- Passes the armature's push to the rubber poppet of a small solenoid pilot valve, through the exhaust opening between them.
- Heights count from the poppet's lower face.
- Poppet: nitrile, 1.5 mm thick, moulded round the stem's lower end, which must not pull out or come through.
- Exhaust opening: 0.5 mm wide. At least 0.12 mm² of it must stay free for air.
- Armature: its underside is at 4.5, with a 0.4 mm hole in the middle. It must rest on the stem 1.0 mm up that hole, and lifts off by itself.
- Push: 0.34 N, three times a second, in filtered air that may be damp.
- 200,000 a year.

The free area sets the thickness: a 0.3 mm stem leaves 0.126 mm² of the 0.5 mm opening, just over the need. Stainless wire of that size is bought drawn, so the stem is only cut to length and headed.

The head is 0.65 mm wide and 0.15 mm thick, and anchors the stem in the rubber. Upsetting it takes about 0.7 mm of wire, a little over two diameters, which is short enough not to buckle under the punch. Its upper side lies at half the poppet's thickness, with 0.6 mm of rubber beneath.

From there the stem runs 4.75 mm up to 5.5, which is 1.0 mm inside the armature. It is loose in the 0.4 mm hole, so the armature can rise off it. The push of 0.34 N makes only 5 MPa.

The part in OpenSCAD (millimetres):

```openscad
// Poppet stem. The poppet's lower face, from which the heights count, lies at z = SEAT_Z.

$fn = 96;

PILOT_Z = [0.7, 11.8];
SEAT_Z = 7.3;
POPPET_T = 1.5;
STEM_D = 0.3;
STEM_HEAD = [0.65, 0.15];
STEM_SOCKET = 1;
STEM_Z = [SEAT_Z + POPPET_T / 2, PILOT_Z[1] + STEM_SOCKET];

head = STEM_HEAD[0];
high = STEM_HEAD[1];
low = STEM_Z[0];
top = STEM_Z[1];

// A solid of revolution about Z from [radius, height] corners.
module turned(profile) {
    rotate_extrude()
        polygon(profile);
}

turned([
    [0, low - high],
    [head / 2, low - high],
    [head / 2, low],
    [STEM_D / 2, low],
    [STEM_D / 2, top],
    [0, top]
]);
```
